- The drum on which a string of lights is wound, between two discs 83 apart.
- Datum: the near disc's inner face, z along the axle.
- Turns on two 608 bearings (22 x 7), one flush with each end, on an 8 mm axle. A nut pushes the near bearing inward with up to 15 N to set the brake.
- The near disc has three bosses, 11 across and 35 long, on a 21 radius. M4 screws come through from the far disc on the same centres.
- The string's end socket, 24 x 15 x 32, must be stowed loose under the first turns, and its wire must come out without a kink.
- 10 a year, for dry weather outdoors.

The socket sets the diameter. A pocket 26 mm wide, 36 mm long and 16.5 mm deep takes it loosely and leaves 5 mm of wall to the central bore, which makes the core 60 mm across.

The core is printed in PETG, standing on its far end. The pocket's end toward the near disc is a 45 degree ramp. The wire leaves up it, and it also prints without support. The far bearing's seat opens onto the bed, so it narrows to the 17 mm bore through a 45 degree cone. The near seat has a flat shoulder, which takes the nut's push through the bearing's outer ring.

Both seats are drawn at their finished 21.92 mm, 0.08 mm under the bearing. They are printed smaller, at 21.4 mm, and then bored to size, since a raw print isn't round enough for a press fit. Three 11.6 mm holes, 35.2 mm deep, take the bosses, and 4.5 mm holes carry on for the screws.

CAD program (build123d, mm):

```python
"""Reel core."""

import math
from build123d import *

UP = (0, 0, 1)
HANGS = (Align.CENTER, Align.CENTER, Align.MAX)


def sin(degrees):
    return math.sin(math.radians(degrees))


def cos(degrees):
    return math.cos(math.radians(degrees))


def facing(x, y, z, way):
    """A place whose z points that way: out of the work for a screw, a nut or a hole."""
    return Plane((x, y, z), z_dir=way).location


def ring_of(count, radius, z, way=UP, start=0):
    return [facing(radius * cos(start + 360 * k / count), radius * sin(start + 360 * k / count), z, way) for k in range(count)]


def deeper(places, depth):
    return [place * Pos(0, 0, -depth) for place in places]


def behind(places, depth):
    """The same places on the far side of work of that thickness."""
    return [place * Pos(0, 0, -depth) * Rot(180, 0, 0) for place in places]


LEAD = 0.5  # lead-in chamfer
TIGHT = 0.08
CLEAR = {2.2: 2.6, 3: 3.4, 4: 4.5, 5: 5.5, 6: 6.6, 8: 8.4}  # ISO 273 clearance holes
B608 = (8, 12.5, 22, 7)
DISC_T = 5
CORE_D = 60
CORE_L = 83
REEL_W = CORE_L + 2 * DISC_T
REEL_SCREWS = ring_of(3, 21, REEL_W)
DISC_BOSS_H = 35
DISC_BOSS_HOLE = 11.6
END_W = 24
POCKET_X, POCKET_W, POCKET_Z = -13.5, END_W + 2, (38, 74)  # the string's end socket lies loose in this open pocket, under the first turns


def outline(*corners):
    """A closed outline through corners (u, v) or (u, v, radius)."""
    with BuildSketch() as shape:
        Polygon(*[corner[:2] for corner in corners], align=None)
        for u, v, *radius in corners:
            if radius:
                fillet(shape.vertices().sort_by_distance((u, v, 0))[0], *radius)
    return shape.sketch


def section(*corners):
    """Half a section (radius, z), to be revolved about z."""
    return Plane.XZ * outline(*corners)


def holes(places, d, depth, lead=0):
    with Locations(*places):
        Cylinder(d / 2, depth, align=HANGS, mode=Mode.SUBTRACT)
        if lead:
            Cone(d / 2, d / 2 + lead, lead, align=HANGS, mode=Mode.SUBTRACT)


seat, width, bore = (B608[2] - TIGHT) / 2, B608[3], 8.5
with BuildPart() as core:
    revolve(section((seat + LEAD, 0), (CORE_D / 2, 0), (CORE_D / 2, CORE_L), (seat + LEAD, CORE_L), (seat, CORE_L - LEAD), (seat, CORE_L - width),
                    (bore, CORE_L - width - seat + bore), (bore, width), (seat, width), (seat, LEAD)), Axis.Z)
    with BuildSketch(Plane.XZ):  # the pocket; the wire leaves it up the ramp
        add(outline((POCKET_X, POCKET_Z[0]), (POCKET_X, POCKET_Z[1]), (-CORE_D / 2, POCKET_Z[1]), (-CORE_D / 2, POCKET_Z[0] - CORE_D / 2 - POCKET_X)))
    extrude(amount=POCKET_W / 2, both=True, mode=Mode.SUBTRACT)
    holes(deeper(REEL_SCREWS, DISC_T + DISC_T), CLEAR[4], CORE_L)
    holes(behind(REEL_SCREWS, REEL_W), DISC_BOSS_HOLE, DISC_BOSS_H + 0.2, LEAD)

result = core.part
```
